A robot's leg hangs from a vertical hip bearing and also swings sideways about a fore-and-aft roll axis. This part links the two. The datum is the hip centre, with x forward and z up.

- Above: a flange 41 mm across at z = 82, with four M4 threads on a 33 mm circle at 45°, and two 4 mm pins on that circle, fore and aft, that project 10 mm down.
- Rear: a notched drive disc, 31 mm across and 4 mm thick, from x = -64.5 to -68.5. Its horn has a 10 mm pilot and is already in place when the parts join. The disc is slotted from below for the pilot, and seven M2.5 screws on a 22 mm circle, put in from behind, clamp it to the horn.
- Front: an idler flange 25 mm across seats at x = 35.5, with a 12 mm shank behind it and four M2.5 screws on a 19 mm circle.
- Between them a servo block swings 30° each way: 94.5 mm wide, top at z = 43, from x = -64 to 28.5.
- Stall loads: 12.9 N m in roll, 26 N m in pitch, 7.6 N m in yaw.
- Four a year.

The block's upper corners swing at √(47² + 43²) = 64 mm from the roll axis, so the web's underside lies at 70 mm and the web is 12 mm thick. Two cheeks run down from it, 42 mm wide, 9 mm thick in front and 8 mm at the rear.

I sinter the yoke in PA12, lying on its side so that the layers run round the U. Loads then follow the layers and don't peel them apart. The cheeks and part of the web are hollow behind skins of about 2.5 mm, with 4 mm holes to let the powder out.

The rear cheek has a notched pocket for the drive disc. A groove from the cheek's tip lets the horn's pilot slide up to the axis. The front cheek has a recess for the idler flange and brass inserts for its screws.

At 26 N m the cheeks push and pull with about 280 N. That acts 46 mm from the flange's edge and bends the hollow web to about 14 MPa, well under the nylon's strength of some 45 MPa. In yaw, 7.6 N m puts 230 N on each pin, which presses on the nylon with about 6 MPa.

The model, in CadQuery:

```python
"""Hip yoke."""

import math
import cadquery as cq

CLEAR = {2: 2.4, 2.5: 2.9, 3: 3.4, 4: 4.5, 5: 5.5}
SINK = {2.5: 5.2, 3: 6.4}
KNURL = 1  # a heat-set insert is this much wider than its thread
LEAD_IN = 0.5
LEG_SERVO_WIDTH, LEG_SERVO_DEPTH = 33.5, 44  # roll and pitch axes: the case of the XM540-W270
HORN_FACE = 3.5
HORN_PCD = 22
PILOT_D = 10
PILOT_H = 2
HUB_D = 31
HUB_T = 4
HUB_PROUD = 0.5
HUB_NOTCH_D = 5
HUB_CORNER = 1
BOND = 0.1
HUB_SCREW_SEAT = HORN_FACE + HUB_T
SERVO_PLAY = 0.25
PITCH_FACE = LEG_SERVO_DEPTH + SERVO_PLAY  # pitch servos' faces from the leg's middle
ROLL_FACE = -PITCH_FACE - LEG_SERVO_WIDTH / 2
CHEEK_R, CHEEK_T, REAR_T, CHEEK_EDGE = 21, 9, 8, 2
CORE_W, SKIN, CORE_START, POWDER_HOLE = 32, 2.5, 18.5, 4  # hollows in cheeks and webs
CHEEK_FACE = HORN_FACE + HUB_PROUD  # a cheek's inside, from the servo's face
HUB_HOLE, PILOT_PLAY = 6, 0.4
REAR_IN = ROLL_FACE - CHEEK_FACE
REAR_OUT = REAR_IN - REAR_T
FRONT_IN = 30
FRONT_OUT = FRONT_IN + CHEEK_T
RECESS_D, REAR_RECESS = 29, 1.5
IDLER_FLANGE_D = 25
IDLER_SEAT = 35.5
IDLER_PCD = 19
IDLER_STEP_D = 12
HIP_YOKE_TOP, HIP_YOKE_WEB = 82, 70
HIP_YOKE_OUT = [(FRONT_OUT, 76), (34, HIP_YOKE_TOP), (-38, HIP_YOKE_TOP), (-67, 77), (REAR_OUT, 72)]
HIP_YOKE_IN = [(REAR_IN, 62), (-57, 68), (-39, HIP_YOKE_WEB), (24, HIP_YOKE_WEB), (FRONT_IN, 63)]
HIP_CORE_END, HIP_WEB_CORE = 58, (-50, -24)
FLANGE_PCD = 33
YOKE_SCREW_SEAT = HIP_YOKE_WEB + 2
YOKE_SCREW_ROOM = 10
PIN_D = 4
CENTRE = [(0, 0)]


def circle_of(diameter, count, start=0):
    turns = [math.radians(start + 360 * k / count) for k in range(count)]
    return [(diameter / 2 * math.cos(a), diameter / 2 * math.sin(a)) for a in turns]


HORN_HOLES = circle_of(HORN_PCD, 8)
IDLER_HOLES = circle_of(IDLER_PCD, 8)
IDLER_SCREWS = IDLER_HOLES[::2]
HUB_NOTCHES = [(x, y) for x, y in circle_of(HUB_D, 8, 22.5) if y < HUB_D / 4]
YOKE_SCREWS, YOKE_PINS = circle_of(FLANGE_PCD, 4, 45), circle_of(FLANGE_PCD, 2)
HERE = cq.Plane.XY()
FORWARD = cq.Plane.YZ()
ROLL_SERVO = cq.Plane(origin=(ROLL_FACE, 0, 0), xDir=(0, -1, 0), normal=(-1, 0, 0))
ROLL_HORN = cq.Plane(origin=(ROLL_FACE, 0, 0), xDir=(0, 1, 0), normal=(-1, 0, 0))  # its y points to the cheek's tip
WEB = cq.Plane(origin=(0, 0, HIP_YOKE_WEB), xDir=(0, -1, 0), normal=(0, 0, 1))


def bore(place, d, z0, z1, points=CENTRE):
    """Round bores along the z of a place."""
    return cq.Workplane(place).workplane(offset=z0).pushPoints(points).circle(d / 2).extrude(z1 - z0)


def lead_in(place, d, z, points=CENTRE, way=1):
    """A chamfer at the mouth of a bore that opens toward +z (way 1) or -z of its place."""
    small, large = d / 2 - LEAD_IN, d / 2 + LEAD_IN
    cone = cq.Solid.makeCone(*(small, large)[::way], 2 * LEAD_IN)
    start = z - way * LEAD_IN - LEAD_IN
    return (
        cq.Workplane(place)
        .workplane(offset=start)
        .pushPoints(points)
        .eachpoint(lambda loc: cone.moved(loc), True)
    )


def outline(points, radius):
    """A sketch through the points; its corners are rounded, but for the lowest, which stay square."""
    return cq.Sketch().polygon([*points, points[0]]).vertices("not <Y").fillet(radius)


def hub_outline(play=0):
    """The notched rim of a cheek hub, grown by a play."""
    return (
        cq.Sketch()
        .circle(HUB_D / 2 + play)
        .push(HUB_NOTCHES)
        .circle(HUB_NOTCH_D / 2 - play, mode="s")
        .reset()
        .clean()
        .vertices()
        .filter(lambda v: abs(v.Y) > 0.01)
        .fillet(HUB_CORNER + play)
    )


def pilot_way(place, width, length):
    """The horn's pilot slides to the axis along this slot, from a flared mouth toward +y."""
    mouth = width / 2 + 1
    throat = mouth - 3 / math.tan(math.radians(70))
    return (
        cq.Workplane(place)
        .workplane(offset=CHEEK_FACE)
        .center(0, length)
        .slot2D(2 * length + width, width, 90)
        .extrude(PILOT_H)
        .polyline([(-mouth, 0), (-throat, -3), (throat, -3), (mouth, 0)])
        .close()
        .extrude(PILOT_H)
    )


def core(body, place, inside, thick, start, end):
    """Hollows a plate that lies on z = inside of a place, from y = start to y = end.
    A hole at each end lets the powder out"""
    middle, inward = inside + thick / 2, POWDER_HOLE / 2 + 0.5
    hollow = (
        cq.Workplane(place)
        .workplane(offset=inside + SKIN)
        .center(0, (start + end) / 2)
        .placeSketch(cq.Sketch().rect(CORE_W, end - start).vertices().fillet(POWDER_HOLE))
        .extrude(thick - 2 * SKIN)
    )
    exits = bore(place, POWDER_HOLE, inside - SKIN, middle, [(0, start + inward), (0, end - inward)])
    return body.cut(hollow).cut(exits)


# A front and a rear cheek about the x axis, joined by a web
tip, far = -(CHEEK_R + 1), HIP_YOKE_TOP + 1
inner = (
    cq.Workplane("XZ")
    .workplane(offset=-(CHEEK_R + 1))
    .placeSketch(outline([(FRONT_IN, tip), (REAR_IN, tip), *HIP_YOKE_IN], 5))
    .extrude(2 * (CHEEK_R + 1))
)
cheek = (
    cq.Workplane("YZ")
    .workplane(offset=REAR_OUT - 1)
    .moveTo(CHEEK_R, 0)
    .lineTo(CHEEK_R, far)
    .lineTo(-CHEEK_R, far)
    .lineTo(-CHEEK_R, 0)
    .threePointArc((0, -CHEEK_R), (CHEEK_R, 0))
    .close()
    .extrude(FRONT_OUT - REAR_OUT + 2)
)
yoke = (
    cq.Workplane("XZ")
    .workplane(offset=-(CHEEK_R + 1))
    .placeSketch(outline([(REAR_OUT, tip), (FRONT_OUT, tip), *HIP_YOKE_OUT], 5))
    .extrude(2 * (CHEEK_R + 1))
    .cut(inner)
    .intersect(cheek)
)
# all edges but the smooth ones, where flats run into rounds
yoke = yoke.edges("not |Y").filter(lambda e: abs(e.Center().z) > 0.01).fillet(CHEEK_EDGE)

# The pocket for a cheek's hub and the groove for the horn's pilot
# Outside lie a recess and the holes through which the horn screws go in.
outside = CHEEK_FACE + REAR_T
hub_pocket = (
    cq.Workplane(ROLL_HORN)
    .workplane(offset=CHEEK_FACE)
    .placeSketch(hub_outline(2 * BOND))
    .extrude(HUB_SCREW_SEAT + BOND - CHEEK_FACE)
)
yoke = (
    yoke.cut(hub_pocket)
    .cut(lead_in(ROLL_HORN, HUB_D + 4 * BOND, CHEEK_FACE - LEAD_IN / 2, way=-1))
    .cut(pilot_way(ROLL_HORN, PILOT_D + 2 * PILOT_PLAY, CHEEK_R))
    .cut(bore(ROLL_HORN, HUB_HOLE, HUB_SCREW_SEAT, outside))
    .cut(bore(ROLL_HORN, SINK[2.5], HUB_SCREW_SEAT, outside, HORN_HOLES))
    .cut(bore(ROLL_HORN, RECESS_D, outside - REAR_RECESS, outside))
)

# The front cheek's seat for the idler, with heat-set inserts and room under them for the screws' tips
yoke = (
    yoke.cut(bore(FORWARD, IDLER_FLANGE_D + 0.6, IDLER_SEAT, FRONT_OUT))
    .cut(bore(FORWARD, IDLER_STEP_D + PILOT_PLAY, FRONT_IN, IDLER_SEAT))
    .cut(lead_in(FORWARD, IDLER_STEP_D + PILOT_PLAY, IDLER_SEAT))
    .cut(bore(FORWARD, 2.5 + KNURL, IDLER_SEAT - 4, IDLER_SEAT, IDLER_SCREWS))
    .cut(bore(FORWARD, CLEAR[2.5] - 0.2, IDLER_SEAT - 4 - 2.5, IDLER_SEAT, IDLER_SCREWS))
)

# Both cheeks are hollow from there on, and so is the web
yoke = core(yoke, FORWARD, FRONT_IN, CHEEK_T, CORE_START, HIP_CORE_END)
yoke = core(yoke, ROLL_SERVO, CHEEK_FACE, REAR_T, CORE_START, HIP_CORE_END)
yoke = core(yoke, WEB, 0, HIP_YOKE_TOP - HIP_YOKE_WEB - 2, *HIP_WEB_CORE)

# Screws and pins through the web
yoke = (
    yoke.cut(bore(HERE, CLEAR[4], HIP_YOKE_WEB, HIP_YOKE_TOP, YOKE_SCREWS))
    .cut(bore(HERE, YOKE_SCREW_ROOM, HIP_YOKE_WEB - 1, YOKE_SCREW_SEAT, YOKE_SCREWS))
    .cut(bore(HERE, PIN_D, HIP_YOKE_WEB, HIP_YOKE_TOP, YOKE_PINS))
    .cut(lead_in(HERE, PIN_D, HIP_YOKE_TOP, YOKE_PINS))
)

result = yoke
```
